- A 21 kg battery, 170 mm wide and 260 mm long, is raised into a cage from below, since wheels block the sides. It needs a floor that goes up with it and keeps it from sliding.
- Datum: the battery's middle, at its underside.
- Two cage members, 25 mm wide, cross the battery's ends. Their centrelines are 152.5 mm from the datum, their undersides level with it. Each has two M8 threads opening downward, 64 mm left and right.
- The members' near faces are at 140 mm.
- A cage tube stands 95 mm to one side; on the other there is 120 mm to the next battery's half.
- Load: bumps of 3 g.
- Mud and splashed water from below.
- Yearly need: 200.

At 3 g the battery weighs 618 N, or 309 N at each end. A folded sheet can be floor, fence and bracket at once, so I choose 3 mm S235, cut by laser and painted.

The sheet is 330 mm long and reaches under both cage members. Each end is cut out in the middle, which leaves two ears 39 mm wide with 9 mm holes for the bolts. Where the ears begin they bend by 309 × 25.5 = 7.9 N m, and over 117 mm³ that is 67 MPa.

In each cut-out a tab, 80 mm wide, folds up at the battery's end. Its outer face is at 136 mm, 4 mm from the member. A lip along each side does the same and stiffens the span. Tabs and lips are 22 mm high and stand 3 mm off the battery. That equals the inside radius of the folds, so the battery rests on flat sheet and not on the bends.

The model, in FreeCAD:

```python
"""Battery floor. A lip along each side and a tab at each end hold the battery; four ears lie under the cage.

z = 0 is the sheet's underside, 3 mm below the battery's; y runs along the battery."""

import FreeCAD as App
import Part
from FreeCAD import Vector

SIDES = (-1, 1)
POST = 25
CAGE_Y = 152.5
FLOOR_T, FLOOR_LIP, FLOOR_TAB, FLOOR_BOLT_X = 3, 22, 80, 64  # each battery stands on a floor that is bolted on from below
BATTERY_W = 170
BATTERY_L = 260
CLEAR = {3: 3.4, 4: 4.5, 5: 5.5, 6: 6.6, 8: 9, 10: 11}


def trough(half, bottom, radius, reach):
    """A block up to the lips' top, with its two lower edges along y rounded."""
    block = Part.makeBox(2 * half, 2 * reach, FLOOR_LIP - bottom, Vector(-half, -reach, bottom))
    edges = [e for e in block.Edges
             if abs(e.CenterOfMass.z - bottom) < 1e-6 and abs(e.CenterOfMass.y) < 1e-6]
    return block.makeFillet(radius, edges)


def folded(half, radius, thick, reach):
    """A folded sheet along y, from half the width of its middle line and the bends' inner radius."""
    outer = trough(half + thick / 2, 0, radius + thick, reach)
    return outer.cut(trough(half - thick / 2, thick, radius, reach))


def holes(d, places):
    """Cutters for round holes through the floor."""
    return [Part.makeCylinder(d / 2, FLOOR_T + 2, Vector(x, y, -1)) for x, y in places]


def grid(a, b):
    return [(i * a / 2, j * b / 2) for j in SIDES for i in SIDES]


FLOOR_BOLTS = grid(2 * FLOOR_BOLT_X, 2 * CAGE_Y)

t, side, end = FLOOR_T, BATTERY_W / 2 + 1.5 * FLOOR_T, BATTERY_L / 2 + 1.5 * FLOOR_T

width, length = BATTERY_W - 2 * t, 2 * CAGE_Y + POST
floor = Part.makeBox(width, length, t, Vector(-width / 2, -length / 2, 0))
floor = floor.makeFillet(6, [e for e in floor.Edges if abs(e.Length - t) < 1e-6])

notch_w, notch_l = FLOOR_TAB + 2 * t, 2 * (CAGE_Y + t) - BATTERY_L
notches = [Part.makeBox(notch_w, notch_l, t + 2, Vector(-notch_w / 2, s * CAGE_Y - notch_l / 2, -1))
           for s in SIDES]
floor = floor.cut(notches + holes(CLEAR[8], FLOOR_BOLTS))

lips = folded(side, t, t, BATTERY_L / 2 - 2 * t)
tabs = folded(end, t, t, FLOOR_TAB / 2).rotated(Vector(0, 0, 0), Vector(0, 0, 1), 90)

result = floor.fuse(lips).fuse(tabs).removeSplitter()
Part.show(result)
```
